- Middle block of an air-driven pump with two bellows. It guides their shaft, joins the liquid passages and reverses the air without electricity.
- Datum: the block's centre; x along the shaft, z up.
- Shaft: 15.96 mm, stroke ±8 mm. Its two 4 mm wide grooves, at x ±9 in mid stroke, must trigger the reversal near each end.
- Bellows: one on each face, at x ±24; bore 63 mm, boss 24 mm, sealing tongue 88 to 96 mm across and 4 mm high.
- Housings: 210 mm across, clamped on both faces by four M8 bolts at radius 60 mm. Their 14 mm liquid passages meet the faces at z ±77.
- G1/2 ports: suction at y -48, z -77; flushing at y 48, z -77; delivery at y 48, z 77.
- Reversing spool: along y at z 24; lands 14 mm, piston 20 mm. An M27 x 1.5 plug closes its bore at y 98.
- Air fittings: G1/4 inlet at y -98, z 24; G1/4 muffler at x 4, y 95, z -33.5, pointing 30° below y.
- Air and liquid reach 5.5 bar. Liquids: KOH, HCl, HF, H2O2.
- 120 a year.

Liquid and air cross in this block and must never meet. It is PP, which withstands all four liquids. The disc is turned and its shaft bore reamed; ports, galleries and spool bore are then cut on five axes in one set-up, so they stay true to each other.

- **Liquid:** two 14 mm galleries run straight through at z ±77, with an O-ring recess at each end. The recesses lie 18.5 mm outside the bellows' grooves.
- **Thickness:** 48 mm leaves 6.5 mm beside each 35 mm spot face of the liquid ports.
- **Shaft:** the 16 mm bore is its bearing, with 0.04 mm of play.
- **Air:** a 5 mm way leads from the spool to each face. It opens 24.5 or 28.3 mm from the axis, between the bellows' boss and its folds.
- **Reversal:** three small ways meet the shaft's bore side by side. About 2 mm before each end of the stroke, a groove joins the middle one, which leads to the spool's piston, to supply or to open air.
- **Vent:** the 2 mm way to open air, at x 3, slopes 30° below y, parallel to the muffler's way. At 60° it would run into the flushing port about 9 mm behind its face; liquid and air would meet there, and the spool's piston could not vent. At 30° it opens in the rim, with over 6 mm of wall to the spot faces of the port and the muffler.

The model, in FreeCAD:

```python
"""Pump core."""

import math
import FreeCAD as App
import Part
from FreeCAD import Vector

CLEAR = {4: 4.5, 5: 5.5, 6: 6.6, 8: 9, 10: 11}
PORT_D = 20.96
PORT_PITCH = 1.814
PORT_DEPTH = 13
PORT_BORE = 14
PUMP_R = 105
PUMP_FLAT = 100
PROBE_SEATS, PROBE_D, PROBE_DEPTH = [(x, -PUMP_FLAT, -50) for x in (-16, 16)], 8, 22  # blind until leak probes are ordered
CORE_HALF = 24
SHAFT_D = 16
FLANGE_D = 96
BEAD_BORE = 88
BEAD_H = 4
GALLERY_Z = 77
PORT_Y = 48
CHECK_REAMED = 36
CHECK_BORE = 22
PLUG_THREAD = 27
PLUG_PITCH = 1.5
PLUG_L = 12
PLUG_NOSE = 4
SPOT_FACE = 30
TIE_R = 60
SPOOL_Z = 24
SPOOL_D = 14
SPOOL_PISTON_D = 20
SPOOL_HALF = 45
TRIP_X = 3
PILOT_D = 2.5
AIR_FACE_Y = 98
AIR_D = 13.16
AIR_PITCH = 1.337
EXHAUST_SLANT = 30
MUFFLER_REACH = 104
AIR_TAP = 10
SUPPLY_D = 8
AIR_WAY_D = 5
BLEED_D = 2
PISTON_VENT_L = 80
PORT_SPOT = 35
MUFFLER_SPOT = 22
GALLERY_SEAL_D = 21
SEAL_DEPTH = 2
X = Vector(1, 0, 0)
Y = Vector(0, 1, 0)
SIDES = (-1, 1)


def rod(d, start, way, length):
    return Part.makeCylinder(d / 2, length, Vector(start), way)


def drill(d, starts, way, depth):
    """The cutters for one or more equal holes."""
    return [rod(d, start, way, depth) for start in (starts if isinstance(starts, list) else [starts])]


def core_size(d, pitch):
    """The stock drill for a tapped hole."""
    return round(d - pitch, 1) if d - pitch < 13 else round(2 * (d - pitch)) / 2


def tap(d, pitch, starts, way, depth):
    """A blind thread, with two pitches of core hole under it."""
    return drill(core_size(d, pitch), starts, way, depth + 2 * pitch) + drill(d, starts, way, depth)


def ring(inner_d, outer_d, start, way, length):
    return rod(outer_d, start, way, length).cut(rod(inner_d, start, way, length))


def polar(radius, angle):
    return radius * math.cos(math.radians(angle)), radius * math.sin(math.radians(angle))


TIE_BOLTS = [polar(TIE_R, 45 + 90 * i) for i in range(4)]
EXHAUST_PORT = Vector(4, 5, SPOOL_Z - 5.5)
EXHAUST_WAY = Vector(0, *polar(1, -EXHAUST_SLANT))
PISTON_VENT = Vector(EXHAUST_PORT.x, SPOOL_HALF - 2, SPOOL_Z - 8)
TRIP_WAYS = [(PILOT_D, X * 0.7, Vector(-0.085, *polar(1, 12)), 80),  # it leans away from the exhaust way
             (BLEED_D, X * -TRIP_X, Vector(0, *polar(1, 167)), 92), (BLEED_D, X * TRIP_X, EXHAUST_WAY, PUMP_R + 1)]  # the last, to open air, keeps clear of the flushing port
BELLOWS_PORTS = {1: -5, -1: 15}
LIQUID_PORTS = ((-1, -1), (1, -1), (1, 1))


def pump_disc(x0, x1):
    disc = rod(2 * PUMP_R, X * x0, X, x1 - x0)
    below_flat = Part.makeBox(x1 - x0, 2 * PUMP_R, PUMP_R + 1 - PUMP_FLAT, Vector(x0, -PUMP_R, -PUMP_R - 1))
    return disc.cut(below_flat).cut(drill(CLEAR[8], [(x0, y, z) for y, z in TIE_BOLTS], X, x1 - x0))


def plug_seat(face, way):
    return (drill(SPOT_FACE, face, way * -1, 10)
            + drill(PLUG_THREAD - PLUG_PITCH, face, way, PLUG_L)
            + drill(PLUG_THREAD, face, way, PLUG_L - PLUG_NOSE))


def port(face, way, depth):
    return tap(PORT_D, PORT_PITCH, face, way, PORT_DEPTH) + drill(PORT_BORE, face, way, depth)


part = pump_disc(-CORE_HALF, CORE_HALF)
cutters = drill(PROBE_D, PROBE_SEATS, Y, PROBE_DEPTH)

# Shaft bore, liquid galleries and their ports
cutters += drill(SHAFT_D, X * -CORE_HALF, X, 2 * CORE_HALF)
for s in SIDES:
    cutters.append(Part.makeCone(SHAFT_D / 2 + 1, SHAFT_D / 2, 1, X * (s * CORE_HALF), X * -s))
    cutters += drill(PORT_BORE, (-CORE_HALF, 0, s * GALLERY_Z), X, 2 * CORE_HALF)
    cutters += drill(GALLERY_SEAL_D, [(s * CORE_HALF, 0, t * GALLERY_Z) for t in SIDES], X * -s, SEAL_DEPTH)
    cutters.append(ring(BEAD_BORE, FLANGE_D, X * (s * CORE_HALF), X * -s, BEAD_H))
for s, t in LIQUID_PORTS:
    face = (0, s * PORT_Y, t * GALLERY_Z)
    cutters += drill(PORT_SPOT, face, Y * s, PUMP_R)
    cutters += port(face, Y * -s, PORT_Y)

# Shuttle valve: stepped bore, a way to each bellows, exhaust, piston vent and pilot
air_face = (0, -AIR_FACE_Y, SPOOL_Z)
plug_face = (0, AIR_FACE_Y, SPOOL_Z)
muffler_face = EXHAUST_PORT + EXHAUST_WAY * MUFFLER_REACH
cutters += drill(SPOT_FACE, air_face, Y * -1, 10)
cutters += tap(AIR_D, AIR_PITCH, air_face, Y, AIR_TAP)
cutters += drill(SUPPLY_D, air_face, Y, AIR_FACE_Y)
cutters += plug_seat(plug_face, Y * -1)
cutters += drill(SPOOL_D, plug_face, Y * -1, AIR_FACE_Y + SPOOL_HALF)
cutters += drill(SPOOL_PISTON_D, plug_face, Y * -1, AIR_FACE_Y - SPOOL_HALF + 3)
cutters += drill(CHECK_BORE, plug_face, Y * -1, CHECK_REAMED)
for s, y in BELLOWS_PORTS.items():
    cutters += drill(AIR_WAY_D, (0, y, SPOOL_Z), X * s, CORE_HALF)
cutters += drill(AIR_WAY_D, EXHAUST_PORT - EXHAUST_WAY * 2, EXHAUST_WAY, MUFFLER_REACH + 2)
cutters += drill(MUFFLER_SPOT, muffler_face, EXHAUST_WAY, 10)
cutters += tap(AIR_D, AIR_PITCH, muffler_face, EXHAUST_WAY * -1, AIR_TAP)
cutters += drill(BLEED_D, PISTON_VENT, EXHAUST_WAY, PISTON_VENT_L)
for trip_way in TRIP_WAYS:
    cutters += drill(*trip_way)

for cutter in cutters:
    part = part.cut(cutter).removeSplitter()

result = part
Part.show(result)
```
